A robot arm's upper tube ends in one of these at each joint; 3,000 are needed a year. Distances run from the joint's port face toward the tube.

- Port: 115 mm across, with a 90 H7 recess 4 mm deep. Ten M4 threads lie on a 102 mm circle, every 30° but not at 0° and 180°. A 3 mm dowel at 0° on that circle stands 2.5 mm proud.
- Tube: 86 mm outside, 80 mm bore, its end at 9 mm. A 3 mm cross hole, 6 mm from its end, lies in line with the dowel.
- Wire plugs 12 mm across pass through.
- Load: 155 N m, as bending or twist.
- The joint must come off with hand tools from outside, in a shop with coolant mist.

The load is modest, so 6061-T6 turned from thick tube and anodised will do; starting from tube saves boring out the 72 mm middle.

The rim matches the port at 115 mm and is 5 mm thick. Bending across the two gaps in the screw circle adds 155 × 0.866 / (4 × 0.051) = 658 N to the worst screw, against about 3.7 kN of preload. A 3 mm high pilot, 89.91 mm across, centres the flange, and a blind 3.05 mm hole takes the dowel.

Between bare faces coolant could creep to the wires, so the rim's face has a groove for a 92 × 1.5 mm O-ring, 2 mm wide and 1.15 mm deep on a 93.5 mm circle; that lies between the recess and the screw holes, 1 mm clear of these, and squeezes the ring by 0.35 mm.

The collar behind the rim is 91 mm across. That leaves flat metal for 7 mm screw heads between its 1 mm foot fillet and the rim's 2 mm round.

A spigot 79.8 mm across and 24 mm long leaves 0.1 mm all round for adhesive. Under 155 N m of twist the bond sees 155,000 / (39.9 × 5,600) = 0.7 MPa, chamfers left out. A reamed 2.98 mm cross hole takes pins that lock the angle.

CAD program (OpenSCAD, mm):

```openscad
// Tube flange.

$fn = 192;
eps = 0.01;

SEAM_PLAY = 0.045;
TUBE_BOND_GAP = 0.1;
LEAD_IN = 0.5;
EDGE = 0.3;
CLEARANCE = 4.5;
DOWEL_D = 3;
DOWEL_GRIP = 0.02;
DOWEL_PLAY = 0.05;
DOWEL_TIGHT = DOWEL_D - DOWEL_GRIP;
DOWEL_LOOSE = DOWEL_D + DOWEL_PLAY;
PILOT_DRILL = 2.9;
UPPER_TUBE_R = 43;
UPPER_TUBE_WALL = 3;
SPIGOT_LENGTH = 24;
SPIGOT_WALL = 4;
SPIGOT_CHAMFER = 1;
TUBE_FLANGE_T = 5;
TUBE_FLANGE_NECK = 9;
TUBE_COLLAR_R = 45.5;
TUBE_FLANGE_ROUND = 2;
TUBE_FLANGE_FILLET = 1;
TUBE_PIN_INSET = 6;
TUBE_DOWEL_DEPTH = 2.8;
PORT_STEP = 0.5;

r = 58;
port_r = r - PORT_STEP;
seam_r = 51;
seam_angles = [for (a = [0 : 30 : 330]) if (a % 180 != 0) a];
dowel_at = [51, 0];  // radius and angle
pilot_h = 3;
pilot_r = 45 - SEAM_PLAY;
brim_ring = [92, 1.5];
brim_groove = [2, 1.15];  // width, depth

spigot_r = UPPER_TUBE_R - UPPER_TUBE_WALL - TUBE_BOND_GAP;
bore_r = UPPER_TUBE_R - UPPER_TUBE_WALL - SPIGOT_WALL;
end_z = TUBE_FLANGE_NECK + SPIGOT_LENGTH;
cord_r = (brim_ring[0] + brim_ring[1]) / 2;  // the seam is sealed by an O-ring of the same size as the gear's brim

function arc(centre, radius, from, to, steps = 16) =
    [for (k = [0 : steps])
        let (a = from + (to - from) * k / steps)
        centre + radius * [cos(a), sin(a)]];

module tube_flange_profile() {
    c = SPIGOT_CHAMFER;
    width = brim_groove[0];
    depth = brim_groove[1];
    polygon(concat(
        [
            [bore_r, c - pilot_h], [bore_r + c, -pilot_h],
            [pilot_r - LEAD_IN, -pilot_h], [pilot_r, LEAD_IN - pilot_h], [pilot_r, 0],
            [cord_r - width / 2, 0], [cord_r - width / 2, depth],
            [cord_r + width / 2, depth], [cord_r + width / 2, 0],
            [port_r - EDGE, 0], [port_r, EDGE]
        ],
        // the rim's edge, and foot and shoulder of the collar that the tube butts against
        arc([port_r - TUBE_FLANGE_ROUND, TUBE_FLANGE_T - TUBE_FLANGE_ROUND], TUBE_FLANGE_ROUND, 0, 90),
        arc([TUBE_COLLAR_R + TUBE_FLANGE_FILLET, TUBE_FLANGE_T + TUBE_FLANGE_FILLET], TUBE_FLANGE_FILLET, 270, 180),
        arc([TUBE_COLLAR_R - TUBE_FLANGE_ROUND, TUBE_FLANGE_NECK - TUBE_FLANGE_ROUND], TUBE_FLANGE_ROUND, 0, 90),
        [
            [spigot_r, TUBE_FLANGE_NECK], [spigot_r, end_z - c], [spigot_r - c, end_z],
            [bore_r + c, end_z], [bore_r, end_z - c]
        ]
    ));
}

module seam_holes() {
    for (angle = seam_angles)
        rotate(angle)
            translate([seam_r, 0, -eps])
                cylinder(d = CLEARANCE, h = TUBE_FLANGE_T + 2 * eps);
}

module reamed_hole(d, depth) {
    translate([0, 0, -eps]) {
        cylinder(d = d, h = depth + eps);
        cylinder(d = PILOT_DRILL, h = depth + 1 + eps);
    }
}

module cross_hole() {
    translate([0, 0, TUBE_FLANGE_NECK + TUBE_PIN_INSET])
        rotate([0, 90, 0])
            cylinder(d = DOWEL_TIGHT, h = 2 * UPPER_TUBE_R + 1, center = true);
}

difference() {
    rotate_extrude() tube_flange_profile();
    seam_holes();
    rotate(dowel_at[1])
        translate([dowel_at[0], 0, 0])
            reamed_hole(DOWEL_LOOSE, TUBE_DOWEL_DEPTH);
    cross_hole();
}
```
